Two pistons lie head to head in the cross bore of an air gripper, and each pushes one jaw. Datum: bore axis at the gripper's centre plane; z outward, x forward; sizes in mm.

- Bore: oblong, 21.5 along x by 12, hard anodised aluminium, open at z 19.5.
- Travel: from heads touching at z 0 to 5.1 outward.
- Air: 0.4 to 0.5 MPa from a 2.5 hole at the rear, on the centre plane. It must get between touching heads against a 10 N return force.
- Jaw: steel heel, radius 8 and 8 thick, taking 113 N. It touches at z 11 at rest, and at x -4.8 open to x -3.3 shut. The tail reaches back to x -7 and leaves forward.
- Seal: lip ring 2.8 high, for a gland 2.4 deep from the bore.
- Temperature: 10 to 60 °C.
- Make 1,200 a year.

Acetal slides on hard anodising without a separate guide ring. It grows more than aluminium: 21.35 x 87e-6 x 40 = 0.07 mm for a 40 K rise, so 0.15 mm of play leaves about half.

The heel pushes off the axis and tips the piston. A skirt therefore runs on past the pad to 13.5 mm and guides it over 12.9 mm, which keeps the side force to 113 x 4.8 / 12.9 = 42 N at worst. An 8.4 mm fork in the skirt takes the tail. It is closed at the rear, where the skirt bears on the bore, and open at the front, where the tail leaves.

The seal groove is 3.2 mm wide, behind a 2.8 mm head. I mill the piston from bar, because moulding slides would leave parting lines across that groove.

A channel 6 mm wide and 1.25 mm deep runs from the rear into the head. It offers over 85 mm² to the air, or 34 N at 0.4 MPa, which starts the stroke even if the heads stick together.

The model, in build123d:

```python
"""Piston."""

from build123d import *

AIR_D = 2.5
LEAD_IN = 0.3
BORE_L = 21.5
BORE_H = 12
STRAIGHT = (BORE_L - BORE_H) / 2  # from its middle to the centre of each round end
PISTON_PLAY = 0.15  # leaves the acetal room to grow beside a warm mould
PISTON_L, PISTON_H = BORE_L - PISTON_PLAY, BORE_H - PISTON_PLAY
PAD_Z, PISTON_T = 11, 13.5  # the pad that the heel bears on, and the skirt's end
FORK_W, FORK_BACK, FORK_R = 8.4, 8.2, 2.2  # room for the tail in the skirt; its rear wall behind the axis
CHANNEL_W, CHANNEL_DEPTH = 6, AIR_D / 2  # the two heads meet, and this keeps an air space between them
HEAD_T, PISTON_CHAMFER = 2.8, 0.3
GROOVE_W, GROOVE_DEPTH = 3.2, 2.4  # depth from the bore

with BuildPart() as piston:
    with BuildSketch():
        SlotOverall(PISTON_L, PISTON_H)
    extrude(amount=PISTON_T)
    chamfer(piston.faces().filter_by(Plane.XY).edges(), PISTON_CHAMFER)

    # Seal groove
    with BuildSketch(Plane.XY.offset(HEAD_T)):
        SlotOverall(BORE_L, BORE_H)
        SlotOverall(BORE_L - 2 * GROOVE_DEPTH, BORE_H - 2 * GROOVE_DEPTH, mode=Mode.SUBTRACT)
    extrude(amount=GROOVE_W, mode=Mode.SUBTRACT)

    # Fork for the tail, with its lead-in; the skirt's cheeks end where the front round end begins
    with BuildSketch(Plane.XY.offset(PAD_Z)):
        with Locations((-FORK_BACK, 0)):
            RectangleRounded(PISTON_L, FORK_W, FORK_R, align=(Align.MIN, Align.CENTER))
        with Locations((STRAIGHT, 0)):
            Rectangle(BORE_H, BORE_H, align=(Align.MIN, Align.CENTER))
    extrude(amount=PISTON_T - PAD_Z, mode=Mode.SUBTRACT)
    with BuildSketch(Plane.XY.offset(PISTON_T)):
        with Locations((-FORK_BACK - LEAD_IN, 0)):
            RectangleRounded(PISTON_L, FORK_W + 2 * LEAD_IN, FORK_R + LEAD_IN, align=(Align.MIN, Align.CENTER))
    extrude(amount=-LEAD_IN, taper=45, mode=Mode.SUBTRACT)

    # Air channel in the head, open to the drilling at the rear
    with BuildSketch():
        SlotCenterToCenter(2 * STRAIGHT, CHANNEL_W)
        Rectangle(PISTON_L, CHANNEL_W, align=(Align.MAX, Align.CENTER))
    extrude(amount=CHANNEL_DEPTH, mode=Mode.SUBTRACT)

result = piston.part
```
